- Joins a conveyor drum's tube to its shaft, one at each end of the drum. There are 14 drums in a packaging line: 840 parts a year.
- Tube: steel, 100 mm outside, 5 mm wall, bore left as rolled at a nominal 90 mm.
- Shaft: 25 mm, plain. It must not be welded, so that it stays straight and can be replaced.
- A bought keyless clamp bush grips the shaft. It is 50 mm outside and 20 mm long, and presses outward when tightened.
- The part's outer face should finish level with the tube's end.
- Torque: 110 Nm at peak. Assume that one end may carry it all.
- Belt pull reverses with every turn of the drum.

Tube, bush and shaft share one axis, so this is a turned ring. S235 welds readily to the steel tube.

Each ring's rim is turned to suit its own tube end. The program draws it at 89.7 mm, which leaves 0.3 mm in the nominal 90 mm bore. One fixed size wouldn't suit every raw tube. Rolled tube may be 1% off in diameter and 10% in wall, so its bore can lie anywhere from 88 to 92 mm: a ring of 89.7 mm can be 1.7 mm too large, or sit 2.3 mm loose. So first grind any weld seam inside the tube flush over the first 20 mm. Then measure the bore at each tube end in several directions, and turn the rim of that end's ring to 0.3 mm under the smallest reading, which gives 87.7 to 91.7 mm. Mark the ring and its tube end as a pair. The ring then slips in without boring the tube, and a TIG weld fixes it. At the rim, 110 Nm is 110 / 0.045 = 2,440 N, spread over 280 mm of circumference, so a light weld is enough.

The 50 mm bore takes the clamp bush, and the 20 mm length matches it, so the bush is backed over its whole grip. At least 18.8 mm of wall remains around it to resist its outward pressure.

Chamfers of 0.5 mm at both ends of bore and rim lead the parts together. Both faces are alike, so the ring can't be fitted the wrong way round.

The part in FreeCAD (millimetres):

```python
"""Drum disc."""

import FreeCAD as App
import Part
from FreeCAD import Vector

LEAD_IN = 0.5  # chamfer on turned ends and bores
LOCKING_BUSH = (50, 20)  # keyless locking assembly 25 x 50: diameter, length
DRUM_DISC = (LOCKING_BUSH[0], ((89.7, LOCKING_BUSH[1]),))  # the rim for a 90 bore; turn each to 0.3 under its tube end's smallest reading


def turned_outline(steps):
    """(radius, z) along the outside of a stepped ring, from z = 0 up, with a lead-in at each end."""
    corners, z = [], 0
    for d, length in steps:
        corners += [(d / 2, z), (d / 2, z + length)]
        z += length
    (r0, _), (r1, _) = corners[0], corners[-1]
    return [(r0 - LEAD_IN, 0), (r0, LEAD_IN), *corners[1:-1], (r1, z - LEAD_IN), (r1 - LEAD_IN, z)]


def ring(bore, steps):
    """A turned ring: its bore, and (diameter, length) from the large end on."""
    outside, r = turned_outline(steps), bore / 2
    top = outside[-1][1]
    half = [*outside, (r + LEAD_IN, top), (r, top - LEAD_IN), (r, LEAD_IN), (r + LEAD_IN, 0)]
    points = [Vector(x, 0, z) for x, z in half]
    profile = Part.Face(Part.makePolygon(points + points[:1]))
    return profile.revolve(Vector(0, 0, 0), Vector(0, 0, 1), 360)


result = ring(*DRUM_DISC)
Part.show(result)
```
